- Job: close the front of a small quadcopter's body and hold its camera. Datum: body centre, z from the table, nose toward −y.
- Body: upright front wall at y −15.4 with a window 10.2 mm wide, open from below up to z 22.7. The back is a ball of 100 mm radius with its crown at z 26.6.
- Camera: looks along −y at z 18.6. Barrel 6.4 mm across, its front at y −18.1, with the lens's crown 0.3 mm ahead of that; behind it a holder 7.6 mm square from y −15.3 to −11.7. The lens must not stand out beyond its surround.
- A round trim disc, 4.6 mm across, sits on the back at (0, −4.9) and shows through this piece.
- Folded motor pods stand ahead of y −23; one arm folded alone can swing on until it meets this piece.
- 200,000 a year; two mould slides at most.

The piece has to grip the camera squarely and look like part of the body, so it is one hollow ABS moulding, 16 mm wide, with a 1.0 mm face and 1.2 mm sides.

The barrel passes a 6.5 mm hole. A bezel 8.2 mm across at its base stands 0.6 mm proud, to y −18.4. Where the brief puts the camera, the lens's crown would be just level with the rim, with nothing to spare. Two cheeks, 1.2 mm thick, reach back through the body's window. They stand 7.7 mm apart, so the 7.6 mm holder sits between them with 0.05 a side.

Each cheek has a step on its inner side, 0.5 mm high and 1.7 mm long, from the face back to y −15.1. The holder is pushed forward onto both steps and glued there, and the lens lies 0.2 mm behind the rim. Without the steps only the chin's back edge, at y −15.38, would stop the holder. It catches no more than the lowest 0.3 mm, and until the glue sets the camera could slide forward by 0.08 mm, with the lens that far out of the bezel. The steps put the whole camera 0.2 mm further back than the brief has it, which is asked of the body's designer: the flight board then stands 0.9 mm behind the holder instead of 1.1 mm.

From the face a tongue runs back over the dome and ends round the disc, with a 5.1 mm hole for it. Its underside follows the body and gives a long seat for glue.

The face stands at y −17.8, well behind the folded pods. The mould opens along the lens axis, which forms hole, bezel and cheeks. One slide from above makes the tongue's top and the disc's hole.

CAD program (build123d, mm):

```python
"""Nose."""

import functools
import math
from build123d import *

HINGE = 18.6  # x and y of each folding hinge
WALL = 1.0
STOUT = 1.2
DRAFT = 1.0
PLAY = 0.1
BELLY, CROWN, DOME_R = 12.5, 26.6, 100
WAIST, END, LOBE_R = 17.3, 15.4, 5.6
FLANK_R, END_R = 5.5, 2.0
BEVEL_W, BEVEL_H = 1.45, 1.7
WINDOW_W = 10.2
DISC_D, DISC_Y, DISC_GAP = 4.6, -4.9, 0.25
NOSE_W, NOSE_FRONT, NOSE_BACK, CHIN, CHIN_R = 16, -17.8, -14.6, 13.9, 4.0
NOSE_BROW_R, NOSE_EDGE_R, NOSE_ROOM_TOP = 2.2, 1.2, 24.9
TONGUE_R, TONGUE_FLARE_Y, TONGUE_RISE = 4.4, -10.4, 1.1
SEAM_W, SEAM_DEPTH = 0.2, 0.1  # round the nose, level with the lens
LENS_Z = 18.6
BEZEL_D = 8.2
BEZEL_H = 0.6
BARREL_D = 6.4
HOLDER = 7.6
STEP_H, STEP_L = 0.5, 1.7  # on the cheeks' inner sides; they keep the lens 0.2 behind the bezel's rim


def level(z):
    return Plane.XY.offset(z)


def dome(rise=0.0):
    """The ball whose cap is the body's back, grown by rise."""
    with BuildPart() as ball:
        with Locations((0, 0, CROWN - DOME_R)):
            Sphere(DOME_R + rise, rotation=(0, 90, 0))
    return ball.part


def prism(plan, bottom, top, taper=0.0):
    """A plan drawn on z = 0, carried from one height to another and narrowing on its way."""
    with BuildPart() as block:
        with BuildSketch(level(bottom)):
            add(plan)
        extrude(amount=abs(top - bottom), dir=(0, 0, 1 if top > bottom else -1), taper=taper)
    return block.part


def pad(plan, rise, edge, bottom=BELLY, taper=0.0):
    """A plan raised over the dome, with a rounded edge."""
    with BuildPart() as raised:
        add(prism(plan, bottom, CROWN + 2, taper))
        add(dome(rise), mode=Mode.INTERSECT)
        if edge:
            fillet(raised.faces().filter_by(GeomType.SPHERE).edges(), edge)
    return raised.part


@functools.cache
def body_plan(inset=0.0, end_r=END_R):
    """Four round lobes, joined by hollow flanks and ends."""
    hinge = Vector(HINGE, HINGE)
    flank = Vector(WAIST + FLANK_R, HINGE - math.sqrt((LOBE_R + FLANK_R) ** 2 - (WAIST + FLANK_R - HINGE) ** 2))
    end = Vector(HINGE - math.sqrt((LOBE_R + end_r) ** 2 - (END + end_r - HINGE) ** 2), END + end_r)
    a, tip, b = (hinge + way.normalized() * (LOBE_R - inset) for way in (flank - hinge, hinge, end - hinge))
    with BuildSketch() as plan:
        with BuildLine():
            side = Line((WAIST - inset, 0), (WAIST - inset, flank.Y))
            TangentArc(side @ 1, a, tangent=(0, 1))
            ThreePointArc(a, tip, b)
            wall = Line((0, END - inset), (end.X, END - inset))
            TangentArc(wall @ 1, b, tangent=(1, 0))
            Polyline(side @ 0, (0, 0), wall @ 0)
        make_face()
        mirror(about=Plane.YZ)
        mirror(about=Plane.XZ)
    return plan.sketch


@functools.cache
def hull(inset=0.0, drop=0.0):
    """The body's outer form: drafted skirts, a domed back and a bevel all round."""
    with BuildPart() as form:
        add(pad(body_plan(inset), -drop, 0, taper=DRAFT))
        back = form.faces().filter_by(GeomType.SPHERE)[0]
        shrink = 1 - 0.4 * inset
        chamfer(back.edges(), BEVEL_W * shrink, BEVEL_H * shrink, reference=back)
    return form.part


def facing(y):
    """A plane across the body; its x and y are the product's x and z, and it looks forward."""
    return Plane.XZ.offset(-y)


def nose_front(inset, top):
    with BuildSketch() as front:
        with Locations((0, CHIN + inset)):
            Rectangle(NOSE_W - 2 * inset, top - CHIN - inset, align=(Align.CENTER, Align.MIN))
        fillet(front.vertices().group_by(Axis.Y)[0], CHIN_R - inset)
    return front.sketch


def nose_room(wall):
    """The hollow behind the nose's face, rounded under the brow."""
    with BuildPart() as room:
        with BuildSketch(facing(NOSE_FRONT + wall)):
            add(nose_front(wall + STOUT - WALL, NOSE_ROOM_TOP + WALL - wall))
        extrude(amount=-4)
        fillet(room.faces().sort_by(Axis.Y)[0].edges().sort_by(Axis.Z)[-1], NOSE_BROW_R - wall)
    return room.part


@functools.cache
def make_nose():
    with BuildSketch() as plan:
        with BuildLine():
            side = FilletPolyline((TONGUE_R, DISC_Y), (TONGUE_R, TONGUE_FLARE_Y), (NOSE_W / 2, NOSE_BACK), (NOSE_W / 2, NOSE_FRONT), radius=2)
            Line(side @ 1, (0, NOSE_FRONT))
            CenterArc((0, DISC_Y), TONGUE_R, 0, 90)
            mirror(about=Plane.YZ)
        make_face()
    with BuildPart() as nose:
        add(pad(plan.sketch, TONGUE_RISE, 0, bottom=CHIN))
        with BuildSketch(facing(NOSE_FRONT)):
            add(nose_front(0, CROWN + 2))
        extrude(amount=NOSE_FRONT, mode=Mode.INTERSECT)
        face = nose.faces().filter_by(Plane.XZ).sort_by(Axis.Y)[0]
        fillet(face.edges().sort_by(Axis.Z)[-1], NOSE_BROW_R)
        face = nose.faces().filter_by(Plane.XZ).sort_by(Axis.Y)[0]
        fillet(face.edges().sort_by(Axis.Z)[0], NOSE_EDGE_R)
        add(hull().moved(Location((0, -0.02, 0.02))), mode=Mode.SUBTRACT)
        add(nose_room(WALL), mode=Mode.SUBTRACT)
        with BuildSketch(level(LENS_Z - SEAM_W / 2)):  # seam
            with Locations((0, NOSE_FRONT)):
                Rectangle(2 * NOSE_W, 8)
            with Locations((0, NOSE_FRONT + SEAM_DEPTH)):
                RectangleRounded(NOSE_W - 2 * SEAM_DEPTH, 8, NOSE_EDGE_R - SEAM_DEPTH, align=(Align.CENTER, Align.MIN), mode=Mode.SUBTRACT)
        extrude(amount=SEAM_W, mode=Mode.SUBTRACT)
        with BuildSketch(facing(NOSE_FRONT + SEAM_DEPTH)):
            with Locations((0, LENS_Z)):
                Circle(BEZEL_D / 2)
        extrude(amount=SEAM_DEPTH)
        with BuildSketch(facing(NOSE_FRONT)):  # bezel
            with Locations((0, LENS_Z)):
                Circle(BEZEL_D / 2)
        extrude(amount=BEZEL_H, taper=35)
        with BuildSketch(facing(NOSE_FRONT + WALL)):  # two cheeks pass the shell's window and hold the camera
            with Locations((0, LENS_Z)), GridLocations(WINDOW_W - PLAY - STOUT, 0, 2, 1):
                Rectangle(STOUT, HOLDER)
        extrude(amount=-2.9)
        with BuildSketch(facing(NOSE_FRONT + WALL)):  # a step on each cheek, on which the camera's holder rests
            with Locations((0, LENS_Z)), GridLocations(WINDOW_W - PLAY - 2 * STOUT - STEP_H, 0, 2, 1):
                Rectangle(STEP_H, HOLDER)
        extrude(amount=-STEP_L)
        with Locations(facing(NOSE_FRONT)), Locations((0, LENS_Z)):
            Cylinder(BARREL_D / 2 + 0.05, 4, mode=Mode.SUBTRACT)
        with Locations((0, DISC_Y, CROWN)):
            Cylinder(DISC_D / 2 + DISC_GAP, 4, mode=Mode.SUBTRACT)
    return nose.part


result = make_nose()
```
